A robot's foot servo lies flat above the foot plate, held on two opposite faces. One holder is fixed and locates it. Design the other, which must take up whatever width and height the servo turns out to have. 1,200 a year.

Datum: middle of the ankle roll axis; x runs toward the servo's tail, y toward your face, z up, mm. Your face is at y 16.5, with M2 threads at x 14 and 25.5, z -6, and a round collar 13 across and 1 proud on the axis. A 20 mm disc turns on the axis, its near side at y 18.5; screw tips stand 0.3 proud of that side, 7 from the axis. The servo's underside is at z -10, the foot plate's top at z -13.3. The plate has slots for M2.5 screws from below at x -8 and 20, y 7, long in y. The fixed holder takes up everything beyond y -2.

At stall the servo twists about its axis with 1.4 N m, half of it yours.

What has to join is a vertical face and a floor, so the jaw is a plain angle, laser-cut from 1.2 mm aluminium and folded once.

It is pushed along the plate's slots until it touches the servo, then screwed down. That takes up the width. Its own two holes are drawn out to 3 mm upward, which takes up the height of the bend.

Room is tight both ways. Under the servo there are 3.3 mm; the sheet and its clinch nuts, 1.5 mm high, leave about 0.6. Beside it the wall fits between the servo's face and the disc with 0.8 mm to spare, or 0.5 where the disc's screw tips pass. The wall stops 2.5 mm below the axis, and a scoop of 7 mm radius clears the collar.

The jaw is 47 mm long, so that both nuts, 28 mm apart, resist the twist: 700 / 28 = 25 N each. The servo's two screws are only 11.5 mm apart and carry 700 / 11.5 = 61 N each. That pull runs along their slots, so friction alone holds it: at a coefficient of 0.2 each screw must clamp with 61 / 0.2 = 305 N. Tightened to 0.15 N m beyond what turns it in its thread, an M2 screw gives about 375 N.

The part in CadQuery (millimetres):

```python
"""Cradle jaw."""

import cadquery as cq

SOLE_DOWN = 18.5  # ankle roll axis to the floor
SERVO_TAIL = 29
SERVO_FACE = 16.5  # middle to either face of the case
SPAN = 21  # middle to the outer face of horn or idler
MOUNT_NEAR, MOUNT_FAR, MOUNT_Y = 14, 25.5, 6  # M2 holes in both faces
SHEET = 1.21  # stock gauge for 1.2
KNUCKLE = 2 * SHEET  # outside radius of every bend
CORNER_R = 1.5
M2_CLEAR = 2.4
CLINCH_HOLE = 4.2
SLOT_RUN = 0.6  # a hole that lies across two bends from its fellows is drawn out so far into a slot
SOLE_T = 4
FOOT_Z = SOLE_T - SOLE_DOWN
CRADLE_FROM, CRADLE_TOP, CRADLE_SCOOP = -18, -2.5, 14
CRADLE_GAP = 4  # the cradle is two angles, of which one is pushed up to the servo
CRADLE_HOLES = [(x, 7) for x in (-8, 20)]
FRAME_Y = SERVO_FACE + SHEET  # outer face of the jaw's wall

floor, holes = FOOT_Z + SHEET, [(x, -MOUNT_Y) for x in (MOUNT_NEAR, MOUNT_FAR)]

# bent sheet: floor, knuckle and wall
cradle = (
    cq.Workplane("YZ")
    .workplane(offset=CRADLE_FROM)
    .moveTo(CRADLE_GAP / 2, floor)
    .lineTo(FRAME_Y - KNUCKLE, floor)
    .tangentArcPoint((FRAME_Y, floor + KNUCKLE), relative=False)
    .lineTo(FRAME_Y, CRADLE_TOP)
    .lineTo(SERVO_FACE, CRADLE_TOP)
    .lineTo(SERVO_FACE, floor + KNUCKLE)
    .tangentArcPoint((FRAME_Y - KNUCKLE, floor + SHEET), relative=False)
    .lineTo(CRADLE_GAP / 2, floor + SHEET)
    .close()
    .extrude(SERVO_TAIL - CRADLE_FROM)
)

# scoop in the wall, with its corners and those of the wall rounded
scoop = cq.Workplane("XZ").circle(CRADLE_SCOOP / 2).extrude(-SPAN)
cradle = cradle.cut(scoop).faces(">Z").edges("|Y").fillet(CORNER_R)

# servo slots in the wall
slots = (
    cq.Workplane("XZ")
    .pushPoints(holes)
    .slot2D(SLOT_RUN + M2_CLEAR, M2_CLEAR, 90)
    .extrude(-SPAN)
)
cradle = cradle.cut(slots)

# clinch holes in the floor
clinches = (
    cq.Workplane("XY", origin=(0, 0, floor))
    .pushPoints(CRADLE_HOLES)
    .circle(CLINCH_HOLE / 2)
    .extrude(SHEET)
)
cradle = cradle.cut(clinches)

result = cradle
```
